A robot's radio stop works at 868 MHz. Its aerial stands upright on the backpack, in full view, and visitors may brush against it.

From the foot of the radiating part, measured upward:

- Below: a bought matching base for an end-fed half-wave radiator. It is 11.1 mm across, with an M4 stud 7 mm long pointing up. The stud is both the fixing and the feed.
- The lowest 24 mm stand in a plastic socket with an 11.3 mm bore.
- Above: a plastic tip with an 11.2 mm bore, 25 mm deep, bonded on.
- The radiator must come off by hand, so that the robot can go into its crate.
- A hand may push the tip sideways with 20 N.
- Indoor use, 10 a year.

Half a wave at 868 MHz is 300,000 / 868 / 2 = 173 mm in free air. A thick rod resonates some 6 % short of that, so I make it 163 mm and leave the final trim to a measurement on the robot.

The diameter is 11.11 mm, a stock bar size. It matches the base, slides into the socket and fills the tip's bore, so the aerial reads as one smooth line.

7075 conducts well and springs back after a knock. With 20 N some 180 mm above the socket, the rod sees 3.6 N·m. Its section modulus is 135 mm³, so the stress is 27 MPa.

The only machining is facing to length and an M4 thread in the foot, 9 mm deep, so the stud never bottoms and the faces meet. The rod unscrews by hand together with its tip. It is polished and left bare, as anodising would insulate the foot. Bare aluminium grows an oxide film too, but a thin one, which the thread and the faces rub through each time the rod is screwed down.

The model, in FreeCAD:

```python
"""Short antenna."""

import FreeCAD as App
import Part
from FreeCAD import Vector

PITCH = {2: 0.4, 2.5: 0.45, 3: 0.5, 4: 0.7, 5: 0.8, 6: 1, 8: 1.25}
ANTENNAS = ((207, 1933, 2249), (257, 1912, 2094))
SOCKET_DEPTH = 40
ANTENNA_BASE = (16, 4, 7)
ROD_D = 11.112
TIP_L = 68
TIP_DEPTH = 25


def boss(d, start, end):
    return Part.makeCylinder(d / 2, end - start, Vector(0, 0, start))


def tapped(d, start, end):
    """Blind threads, with the drilled run-out under them."""
    core, floor = (d - PITCH[d]) / 2, end + 2 * PITCH[d]
    return boss(d, start, end).fuse(boss(2 * core, end, floor))


def antenna_length(k):
    return ANTENNAS[k][2] - TIP_L + TIP_DEPTH - (ANTENNAS[k][1] - SOCKET_DEPTH + ANTENNA_BASE[0])


k = 1

rod = boss(ROD_D, 0, antenna_length(k))
rod = rod.cut(tapped(ANTENNA_BASE[1], 0, ANTENNA_BASE[2] + 2))

result = rod
Part.show(result)
```
